- Joins a suction frame for glass sheets to a robot's tool flange.
- Datum: the flange's face and axis.
- Flange, after ISO 9409-1-125: 160 mm rim, with eleven M10 threads and one 10 mm pin on a 125 mm circle, 30° apart. The pin lies straight toward one of the crossbars, stands 10 mm proud and is relieved toward the axis.
- Frame: two crossbars of slot profile, 40 mm wide and 800 long, lie 220 mm either side of the axis. M8 nuts slide in the slot along the middle of each.
- Load: 3,900 N through the axis, shared by both crossbars. The frame also works upright.
- Every kilogram counts against the robot's payload.
- The glass must stay parallel to the flange.
- Spray and glass dust; 400 a year.

Stiffness and weight pull against each other here. In 6061-T6 tooling plate, 520 x 300 x 28 mm weighs about 12 kg; the same in steel would weigh 34.

Each crossbar pulls with 1,950 N, 140 mm outside the flange's rim. The plate then bends by about 0.05 mm, at a stress of only 7 MPa. At 15 mm thick it would bend six and a half times as much.

A recess of 160.06 mm, 3 deep, centres the plate on the flange's rim. The pin only sets the angle, in a hole 12 mm deep. Eleven clearance holes take M10 screws from below, whose heads lie between the crossbars.

Three M8 screws hold each crossbar, 120 mm apart. Their heads are sunk 3 mm.

All holes and the recess are milled in one set-up, so they agree. The plate is turned over only to break its lower edges, which hands and hoses touch.

The model, in CadQuery:

```python
"""Adapter plate."""

import cadquery as cq

PILOT_PLAY = 0.06  # added to the recess's diameter
CLEARANCE = {3: 3.4, 4: 4.5, 5: 5.5, 6: 6.6, 8: 9, 10: 11, 12: 13.5, 16: 17.5, 20: 22, 24: 26}
CAP_HEAD = {3: (5.5, 2.5), 4: (7, 3), 5: (8.5, 4), 6: (10, 5), 8: (13, 6), 10: (16, 8), 12: (18, 10), 16: (24, 14)}  # ISO 4762: head, key
EDGE_BREAK = 0.5

TOOL_FLANGE_D = 160
TOOL_CIRCLE_R = 62.5
ADAPTER, ADAPTER_RECESS = (520, 300, 28), 3
CROSSBAR_X = (-1330, -220, 220, 1330)
CROSSBAR_TOP = ADAPTER_RECESS - ADAPTER[2]

# plate
part = (
    cq.Workplane("XY", origin=(0, 0, CROSSBAR_TOP))
    .box(*ADAPTER, centered=(True, True, False))
    .edges("|Z")
    .fillet(16)
    .faces("|Z")
    .edges()
    .chamfer(EDGE_BREAK)
)

# pilot recess, with a lead-in chamfer
part = (
    part.faces(">Z")
    .workplane(origin=(0, 0, 0))
    .circle((TOOL_FLANGE_D + PILOT_PLAY) / 2)
    .cutBlind(-ADAPTER_RECESS)
    .faces(">Z")
    .edges(cq.selectors.RadiusNthSelector(-1))
    .chamfer(1)
)

# crossbar holes
part = (
    part.faces(">Z")
    .workplane(origin=(0, 0, 0))
    .pushPoints([(x, y) for x in CROSSBAR_X[1:3] for y in (-120, 0, 120)])
    .cboreHole(CLEARANCE[8], CAP_HEAD[8][0] + 1, 3)
)

# tool flange holes and locator, from the floor of the recess
part = (
    part.copyWorkplane(cq.Workplane("XY"))
    .polarArray(TOOL_CIRCLE_R, 30, 300, 11)
    .hole(CLEARANCE[10])
    .copyWorkplane(cq.Workplane("XY"))
    .pushPoints([(TOOL_CIRCLE_R, 0)])
    .hole(10, 12)
)

result = part
```
